Chips and iron dust settle on the oiled column of a radial drill, and the arm's sleeve slides and turns on it with only 0.05 mm of play. I want a wiper at each end of the sleeve that keeps the dirt out and leaves the oil film on.

Each end has a round seat, 127 mm in diameter and 5.5 mm deep, open toward the column, which measures 114.95 mm. At the ends of its travel the sleeve's face comes up hard against a steel collar or an iron cap, and the wiper must not be crushed there.

A toothed rack stands beside the column and passes through the sleeve in a tunnel 28.2 mm wide, which cuts through the seat. The wiper turns with the rack but must not touch it, as the teeth would tear it.

The arm is moved by hand, so speeds are low. We need 400 wipers a year.

Felt suits this job: it holds oil, catches fine dust and cannot scratch the ground column. A flat ring is enough, cut by laser from 5 mm sheet, with no tool to pay for at 400 a year.

The outside matches the 127 mm seat. The bore is 113.2 mm, so the column squeezes the felt by about 0.9 mm all round. Its 6.9 mm width is pressed into a gap of 6 mm, which keeps it in touch as it wears.

At 5 mm thick it lies 0.5 mm below the sleeve's end face, so the collar and cap meet iron and not felt.

The ring is open where the rack passes. The cut is a wedge of about 29 degrees, which is already wider than the 28.2 mm tunnel at the bore and widens outward. No felt therefore hangs into the rack's way.

The squeeze alone can't be trusted to hold the ring. Its seat is open at the sleeve's end, so the column could drag it out, and a turn of about 1 mm in the seat would bring the felt onto the rack. It is therefore glued to the seat's floor with an oil-resistant contact adhesive, before it is oiled, with its opening centred on the tunnel.

CAD program (OpenSCAD, mm):

```openscad
// Column wiper. A felt ring, open where the rack passes.

$fn = 180;

COLUMN_D = 115;
LIFT_RACK_W = 28;
WIPER_D = 127;
WIPER_T = 5;
FELT_SQUEEZE = 0.9;
RACK_TUNNEL_W = LIFT_RACK_W + 0.2;

module ring(bore, outside) {
    difference() {
        circle(d = outside);
        circle(d = bore);
    }
}

module wiper() {
    linear_extrude(WIPER_T)
        difference() {
            ring(COLUMN_D - 2 * FELT_SQUEEZE, WIPER_D);
            polygon([
                [0, 0],
                [RACK_TUNNEL_W + 2, COLUMN_D],
                [-RACK_TUNNEL_W - 2, COLUMN_D]
            ]);
        }
}

wiper();
```
